A turning mop roller has to be squeezed before it returns to the floor, so that its dirty water reaches a suction slot. Design the part that squeezes it.

Take the roller's axis as datum. The roller is 38 mm in diameter and 170 mm long, with 4 mm of microfibre pile on a hard core. Its front side moves upward. The chamber's flat roof is 22 mm above the axis, and the chamber's front wall 20.9 mm ahead of it. The suction slot in the roof lies 13 to 20.8 mm ahead and is 38 mm long, centred. Two 2.2 mm screws go up into the roof 15.7 mm ahead, 26 mm either side of the middle.

Peak roller torque is 0.4 N m. It is always wet. The pile must not be cut. Yearly need: 10,000.

The pile should be squeezed by a straight edge just behind the slot, so that the water gathers in front of it and is sucked away. A thin steel angle does this. One leg lies flat on the roof, and the other hangs down with its edge 10.5 mm ahead of the axis and 13.9 mm above it. Its rounded rear corner comes to 17.5 mm from the axis, so the edge bites 1.5 mm into the 4 mm pile.

Drag at peak torque is 0.4/0.0175 = 23 N over the 168 mm edge. On the 8.1 mm leg that gives about 18 MPa in sheet 0.61 mm thick. Stainless steel 304 stands the constant wet.

The part is blanked in one stroke and bent once. The burr faces away from the coming pile and the rolled-over side toward it, but that alone does not save the fibres: left sharp, the rear corner of the edge, with the burr, would be 17.4 mm from the axis and the front corner 17.8 mm, so the pile would be pressed hardest on the burr and could be cut. Before the blank is bent, this edge and its two ends are therefore deburred, and both corners of the edge are rounded to 0.15 mm. The flat leg is notched round the suction slot, and two 2.5 mm holes take the screws.

CAD program (build123d, mm):

```python
"""Wringer. A steel angle under the roof whose edge presses the mop's pile and sheds the water toward the wet inlet. x runs along the roller, y to the rear, z up; the roller's axis lies at y = -117, z = 40"""

from build123d import *

WALL = 2.0
DRAFT = 0.6
SMALL_CLEAR = 2.5
SIDES = (1, -1)  # left, right
ROOF_Z = 64
CHAMBER_Z = ROOF_Z - WALL
WET_INLET = (-19, 19, -137.8, -130, 2)
WRINGER_SCREWS, WRINGER_T, WRINGER_X, WRINGER_Y, WRINGER_Z = [(s * 26, -132.7) for s in SIDES], 0.61, 84, (-136, -127.5), 53.9
EDGE_R = 0.15  # on both corners of the pressing edge, deburred before bending, so that it doesn't cut the pile


def rect(u0, u1, v0, v1, r=0, grow=0):
    """A rectangle between limits, with corner radius r."""
    with BuildSketch(mode=Mode.PRIVATE) as sketch:
        with Locations(((u0 + u1) / 2, (v0 + v1) / 2)):
            if r:
                RectangleRounded(u1 - u0 + 2 * grow, v1 - v0 + 2 * grow, r + grow)
            else:
                Rectangle(u1 - u0 + 2 * grow, v1 - v0 + 2 * grow)
    return sketch.sketch


def poly(*corners):
    """A polygon through corners (u, v) or (u, v, radius)."""
    points = [c[:2] for c in corners]
    turn = sum(a[0] * b[1] - a[1] * b[0] for a, b in zip(points, points[1:] + points[:1]))
    with BuildSketch(mode=Mode.PRIVATE) as sketch:
        Polygon(*(points if turn > 0 else points[::-1]), align=None)
        for u, v, r in (c for c in corners if len(c) == 3 and c[2]):
            fillet(sketch.vertices().sort_by_distance((u, v, 0))[0], r)
    return sketch.sketch


def discs(d, spots=((0, 0),)):
    with BuildSketch(mode=Mode.PRIVATE) as sketch:
        with Locations(*spots):
            Circle(d / 2)
    return sketch.sketch


ALONG_X = Plane.YZ  # sketch in y and z


def prism(sketch, start, end, draft=DRAFT, on=Plane.XY):
    """The sketch drawn from start to end along the world axis that is square to the plane, narrowing by the draft."""
    way = sum(on.z_dir)
    solids = []
    for face in sketch.faces():
        face = face if face.normal_at().Z > 0 else -face
        solid = extrude(face, abs(end - start), taper=draft, mode=Mode.PRIVATE).solid()
        solids.append(on.offset(start * way).location * (solid if (end - start) * way > 0 else solid.mirror(Plane.XY)))
    return Part(solids)


def pad(sketch, start, end, draft=DRAFT, on=Plane.XY):
    add(prism(sketch, start, end, draft, on))


def pocket(sketch, start, end, draft=DRAFT, on=Plane.XY):
    add(prism(sketch, start, end, draft, on), mode=Mode.SUBTRACT)


def holes(spots, d, start, end, on=Plane.XY):
    pocket(discs(d, spots), start, end, 0, on)


(y0, y1), t = WRINGER_Y, WRINGER_T
with BuildPart() as part:
    pad(poly((y0, CHAMBER_Z), (y1, CHAMBER_Z, 2 * t), (y1, WRINGER_Z, EDGE_R), (y1 - t, WRINGER_Z, EDGE_R), (y1 - t, CHAMBER_Z - t, t), (y0, CHAMBER_Z - t)), -WRINGER_X, WRINGER_X, 0, ALONG_X)
    pocket(rect(WET_INLET[0], WET_INLET[1], y0 - 3, WET_INLET[3], WET_INLET[4]), CHAMBER_Z - 1, CHAMBER_Z, 0)
    holes(WRINGER_SCREWS, SMALL_CLEAR, CHAMBER_Z - 1, CHAMBER_Z)

result = part.part
```
